The forearm of a robot rolls on a hollow reducer, and the wiring passes through the middle. The reducer's input spins there at up to 2800 rpm, and the wires must never touch it. This part keeps them apart and turns with the forearm.

- Datum: the inner face of the forearm's end wall, on the axis. The wall is 9 mm thick, with a 34 mm bore.
- Beyond the wall come 50.5 mm of reducer and then a pulley that ends 70.5 mm from the datum. Both have 21 mm bores. The spinning input also reaches 1 mm into the wall's bore, and six M3 screw heads stand 3 mm out of the pulley's end and spin with it.
- Fixing: two M3 threads in the wall, at radius 21.5 mm, opposite each other.
- Eight M4 screw heads, 7 mm wide, lie on the same face on a 46 mm circle, the nearest 22.5° from each thread.
- The harness is 12 mm thick and twists by 180° each way.
- It goes in from the forearm's side. 300 a year.

Acetal slides well, so the twisting harness doesn't wear on it, and a brief touch of the spinning bore does no harm. I turn it from rod.

The tube is 20 mm outside and 17 mm inside. That leaves 0.5 mm all round to the reducer and room for the harness to twist. It ends 76.5 mm from the datum, 6 mm past the pulley and 3 mm past its screw heads, so the wires leave it clear of anything that spins.

A head of 33.9 mm, 6.5 mm long, centres it in the wall's bore and stops 1.5 mm short of the spinning input. The 3 mm flange lies flat on the wall and keeps the long tube square.

A full flange would hit the M4 heads. Its rim is therefore milled to radius 19 mm, 0.5 mm inside them, with two ears of radius 4 mm that pass between the heads with 1.3 mm to spare. The mouth has a 3 mm chamfer, where the harness bends as it leaves.

CAD program (build123d, mm):

```python
"""J4 sleeve."""

import functools
import math
from collections import namedtuple
from build123d import *

def polar(r, degrees):
    return r * math.cos(math.radians(degrees)), r * math.sin(math.radians(degrees))


def circle_of(d, count, start=0.0, step=None):
    return [polar(d / 2, start + k * (step or 360 / count)) for k in range(count)]


def aside(function):
    """Lets a helper build in a builder of its own, so that nothing leaks into the piece that calls it."""
    @functools.wraps(function)
    def built(*args, **words):
        with BuildPart(mode=Mode.PRIVATE):
            return function(*args, **words)
    return built


@aside
def oblong(a, b, r):
    with BuildSketch() as sketch:
        SlotCenterPoint(((a[0] + b[0]) / 2, (a[1] + b[1]) / 2), b, 2 * r)
    return sketch.face()


def polygon(*points):
    return Face(Wire.make_polygon([(*p, 0) for p in points]))


def prism(plane, face, z0, z1):
    """A sketch extruded from z0 to z1 over its plane."""
    return Solid.extrude(plane.offset(z0) * face, plane.z_dir * (z1 - z0))


def turned(points, plane=Plane.XY):
    """A profile of (radius, z) revolved about the plane's normal."""
    return plane.location * Solid.revolve(Plane.XZ * polygon(*points), 360, Axis.Z)


Thread = namedtuple("Thread", "pitch core clear head key")
M = {3: Thread(0.5, 2.5, 3.4, 5.5, 2.5), 4: Thread(0.7, 3.3, 4.5, 7, 3), 5: Thread(0.8, 4.2, 5.5, 8.5, 4), 6: Thread(1, 5, 6.6, 10, 5), 8: Thread(1.25, 6.8, 9, 13, 6),
     10: Thread(1.5, 8.5, 11, 16, 8)}
LEAD = 0.5
Unit = namedtuple("Unit", "name ratio od flange pcd m body depth out_z in_z bore shaft out_d out_pcd out_n out_m in_d in_pcd in_m deep grams wall hole")
UNIT_20 = Unit("size 20, 50 to 1, 25 N m rated, 34 average, 56 peak, bore 21", 50, 95, 8, 84, 3, 74, 25.5, 19, 31.5, 21, 26, 62, 46, 8, 4, 34, 27.5, 3, (6, 6), (980, 285, 125), 9, 34)
Form = namedtuple("Form", "pitch back land tooth root corner depth hub flange blank")
HTD3 = Form(3, 0.8, 0.38, ((0.35, 1.15), (0.8, 0.75), (0.95, 0)), 0.9, 0.3, 1.28, 7.5, 1.2, 1.1)
Ring = namedtuple("Ring", "unit form teeth recess face collar")  # a pulley on a reducer's input; its teeth start collar behind the input's end
RING_20 = Ring(UNIT_20, HTD3, 40, 3, 9.5, 1.5)
Cut = namedtuple("Cut", "name kind plane points d depth")


def cutter(cut):
    r, depth = cut.d / 2, cut.depth
    if cut.kind == "tap":
        core, end = M[cut.d].core / 2, depth + 3 * M[cut.d].pitch
        return turned([(0, 0), (r, 0), (r, -depth), (core, -depth), (core, -end), (0, -end - core * math.tan(math.radians(20)))])
    if cut.kind == "ream":
        return turned([(0, 0), (r, 0), (r, -depth), (r - 0.1, -depth), (r - 0.1, -depth - 1), (0, -depth - 1 - (r - 0.1) * math.tan(math.radians(20)))])
    if cut.kind in ("blind", "mark"):
        return turned([(0, 0), (r, 0), (r, -depth), (0, -depth - r * math.tan(math.radians(20 if cut.kind == "blind" else 31)))])
    if cut.kind == "fit":
        return turned([(0, 0), (r + LEAD, 0), (r, -LEAD), (r, -depth), (0, -depth)])
    return turned([(0, 0), (r, 0), (r, -depth - 0.5 * (cut.kind == "thread")), (0, -depth - 0.5 * (cut.kind == "thread"))])


@aside
def arc_slot(points, width):
    """Round the origin, anticlockwise from the first point to the second."""
    a, b = (math.degrees(math.atan2(y, x)) for x, y in points)
    with BuildSketch() as sketch:
        SlotArc(Edge.make_circle(math.hypot(*points[0]), start_angle=a, end_angle=a + (b - a) % 360), width)
    return sketch.face()


def machine(cuts):
    """Takes the bores, holes and threads out of the piece that is being built."""
    for cut in cuts:
        if cut.kind == "groove":
            add(prism(cut.plane, arc_slot(cut.points, cut.d), -cut.depth, 0), mode=Mode.SUBTRACT)
        elif cut.kind not in ("pad", "back"):
            with Locations(*[cut.plane.location * Pos(*point) for point in cut.points]):
                add(cutter(cut), mode=Mode.SUBTRACT)


def sleeve_screws(unit, turn=0):
    return circle_of(unit.hole + 9, 2, turn)


def edged(points):
    """A profile of (radius, z), in which a third number is a chamfer at that corner."""
    out = []
    for k, (r, z, *size) in enumerate(points):
        here = Vector(r, z)
        ways = [(Vector(*points[(k + s) % len(points)][:2]) - here).normalized() for s in (-1, 1)]
        out += [tuple(here + way * size[0])[:2] for way in ways] if size else [(r, z)]
    return out


def lathe_piece(profile, cuts=()):
    with BuildPart() as piece:
        with BuildSketch(Plane.XZ):
            add(polygon(*edged(profile)))
        revolve(axis=Axis.Z)
        machine(cuts)
    return piece.part


@aside
def eared(r, screws, ear):
    """A rim with two ears."""
    with BuildSketch() as sketch:
        Circle(r)
        add(oblong(*screws, ear))
        fillet([side.vertices().sort_by_distance((0, 0, 0))[0] for side in sketch.edges().filter_by(GeomType.LINE)], 3.1)
    return sketch.face()


def flanged_piece(profile, cuts, outline, thick):
    """Turned with a round flange over z = 0, which is then cut to an outline."""
    with BuildPart() as piece:
        add(lathe_piece(profile, cuts))
        with BuildSketch():
            Circle(max(r for r, *_ in profile) + 1)
            add(outline, mode=Mode.SUBTRACT)
        extrude(amount=thick, mode=Mode.SUBTRACT)
    return piece.part


SLEEVE_FLANGE = 3


def sleeve_profile(ring, wall):
    """Lines the spinning bore of a reducer; z = 0 is the inside of the wall that its head sits in."""
    unit = ring.unit
    r, head, end = unit.bore / 2 - 0.5, unit.hole / 2 - 0.05, -(unit.wall + unit.out_z + unit.in_z + ring.collar + ring.face + 6)
    return [(r - wall, end, LEAD), (r, end, 0.3), (r, 2.5 - unit.wall), (head, 2.5 - unit.wall, LEAD), (head, 0), (unit.hole / 2 + 9, 0), (unit.hole / 2 + 9, SLEEVE_FLANGE, 0.3), (r - wall, SLEEVE_FLANGE, 3)]


J4_SLEEVE = sleeve_profile(RING_20, 1.5)


def sleeve_outline(unit):
    """Its ears reach between the heads of the output screws."""
    return eared(unit.hole / 2 + 2, sleeve_screws(unit), 4)


def sleeve_cuts(unit):
    return [Cut("screw holes", "drill", Plane.XY.offset(SLEEVE_FLANGE), sleeve_screws(unit), M[3].clear, SLEEVE_FLANGE)]


profile = J4_SLEEVE
unit = UNIT_20

result = flanged_piece(profile, sleeve_cuts(unit), sleeve_outline(unit), SLEEVE_FLANGE)
```
